- Covers the upper rear wall of a field robot's hull and takes knocks from posts and crates.
- Datum: a point in the middle of the wall's width (486 mm), on its outer face.
- The wall is 3 mm steel with 4.5 mm holes at 180 mm left, 0 and 180 mm right, in two rows: 28 mm below the datum and 2 mm above. They are reached from inside.
- The lid's edge lies 49.5 mm above the datum, a switch panel's edge 49.5 mm below.
- Two drain hoses, 14 mm across, end 1.5 mm outside the wall, 133 mm left and right and 40.5 mm up. Their water must get away.
- Knock: 220 kg at 0.3 m/s, about 10 J.
- Sun, rain, mud; easily seen from behind.
- 40 a year.

Forty a year don't pay for a mould, so this cover is milled from coloured ASA sheet, which stands sunlight and gives under a knock. The steel wall behind backs it over most of its area.

It is 98 mm high, which leaves half a millimetre to lid and panel. The middle 300 mm is 13 mm thick and tapers to 8 mm at the ends, which eases the corners but is only 3°: a post stays where it strikes, as at a friction of 0.3 it takes about 17° to slide; the front edges are rounded to 3 mm.

No screw shows outside. Six blind holes, 5 mm wide and 7 deep, take threaded inserts for M4 screws from inside. The front has a recess of 280 × 78 × 3 mm, and behind it the middle holes still leave 3 mm of plastic.

The middle screws hold the cover in place, and the outer ones must let it grow in the sun. Over 40 K, ASA gains 180 × 40 × (95 − 12) × 10⁻⁶ = 0.6 mm on the steel between the middle and outer screws, and a 4.5 mm hole gives an M4 screw only 0.25 mm. So the hull's designer is asked to cut the wall's four outer holes as level slots of 4.5 × 6 mm, which give 1 mm each way. Until they are cut, the outer screws don't let the cover grow in the sun. Washers 9 mm across cover the slots even at their ends, with a sealant that stays soft under them.

On the back, a pocket 3.5 mm deep runs from each hose to the end and is open at the top edge. The hoses stand out 1.5 mm, so 2 mm remain for the water.

CAD program (OpenSCAD, mm):

```openscad
// Bumper.

$fn = 96;
eps = 0.01;

slot_x = 133;
drain_way = [18, 3.5];
hose_d = 14;
bumper_h = 98;
bumper_half = 245;
bumper_t = 13;
bumper_end_t = 8;
bumper_flat = 150;
bumper_round = 3;
field_w = 280;
field_h = 78;
field_depth = 3;
bumper_screws = [for (x = [-180, 0, 180], z = [-28, 2]) [x, z]];

// slope of the front towards the ends
sweep = atan((bumper_t - bumper_end_t) / (bumper_half - bumper_flat));

// centres of the edge rounding, in plan
end_x = bumper_half - bumper_round;
end_y = -bumper_end_t + bumper_round * (1 / cos(sweep) - tan(sweep));
flat_x = bumper_flat - bumper_round * tan(sweep / 2);
flat_y = -bumper_t + bumper_round;

module ball(r) {
    rotate_extrude()
        intersection() {
            circle(r);
            translate([0, -r]) square([r, 2 * r]);
        }
}

// A rounded rectangle in the XZ plane, sunk towards -y.
module pad(width, height, radius, amount) {
    rotate([90, 0, 0])
        linear_extrude(amount)
            offset(r = radius)
                square([width - 2 * radius, height - 2 * radius], center = true);
}

// Front and end edges rounded, back edges sharp.
module body() {
    hull()
        for (sx = [-1, 1], sz = [-1, 1])
            translate([0, 0, sz * (bumper_h / 2 - bumper_round)]) {
                translate([sx * flat_x, flat_y, 0]) ball(bumper_round);
                translate([sx * end_x, end_y, 0]) ball(bumper_round);
                translate([sx * end_x, 0, 0])
                    rotate([90, 0, 0]) cylinder(r = bumper_round, h = -end_y);
            }
}

difference() {
    body();

    translate([0, -bumper_t + field_depth, 0])
        pad(field_w, field_h, 3.5, field_depth + eps);

    for (p = bumper_screws)
        translate([p[0], eps, p[1]])
            rotate([90, 0, 0]) cylinder(d = 5, h = 7 + eps);

    // the drain hoses empty to the sides
    for (sx = [-1, 1])
        translate([sx * bumper_half, eps, bumper_h / 2])
            pad(2 * (bumper_half - slot_x) + hose_d + 6, 2 * drain_way[0], 3.5, drain_way[1] + eps);
}
```
